Six screws on a drone's top deck pass through plastic parts, some of them rubbery. Something must stop the heads from sinking in.

- Screw: M3, countersunk at 90 degrees, head 5.7 mm across. The head should end flush.
- Below lies a flat plastic face with a hole of 3.2 to 3.4 mm.
- Room round the screw's axis: 8.4 mm across, as a plastic wall rises 4.2 mm from the axis at two of the screws.
- The load is the screw's own tightening, held for years.
- It is used outdoors and handled at each service.
- Yearly need: 12,000.

A cone driven straight into soft plastic wedges the hole open. This washer takes the cone in metal and hands the plastic a flat face instead.

At 8 mm across it bears on 42 mm2 round a 3.2 mm hole. A flat ring the size of the head would bear on 17 mm2. It stays inside the 8.4 mm allowed, 0.2 mm clear of the wall.

The height is 2.2 mm. The 90 degree sink goes 1.25 mm deep from 5.7 mm down to the 3.2 mm hole, which leaves about 1 mm of solid ring under the cone, so the head can't push through to the plastic.

It is turned from 6061-T6 bar and parted off in one set-up, which suits 12,000 a year. The upper rim has a 0.4 mm chamfer for the fingers. Anodised red.

CAD program (FreeCAD, mm):

```python
"""Red washer."""

import FreeCAD as App
import Part
from FreeCAD import Vector

M3_CLEAR = 3.2
SUNK_HEAD_D = 5.7
RED_WASHER_D = 8
RED_WASHER_H = 2.2
RED_EDGE = 0.4


washer = Part.makeCylinder(RED_WASHER_D / 2, RED_WASHER_H)
top_edge = [e for e in washer.Edges if e.CenterOfMass.z > RED_WASHER_H - 0.01]
washer = washer.makeChamfer(RED_EDGE, top_edge)

# A 90 degree countersink is as deep as its radius
sink_r = SUNK_HEAD_D / 2
bore = Part.makeCylinder(M3_CLEAR / 2, RED_WASHER_H + 2, Vector(0, 0, -1))
sink = Part.makeCone(0, sink_r, sink_r, Vector(0, 0, RED_WASHER_H - sink_r))
washer = washer.cut(bore).cut(sink)

result = washer.removeSplitter()
Part.show(result)
```
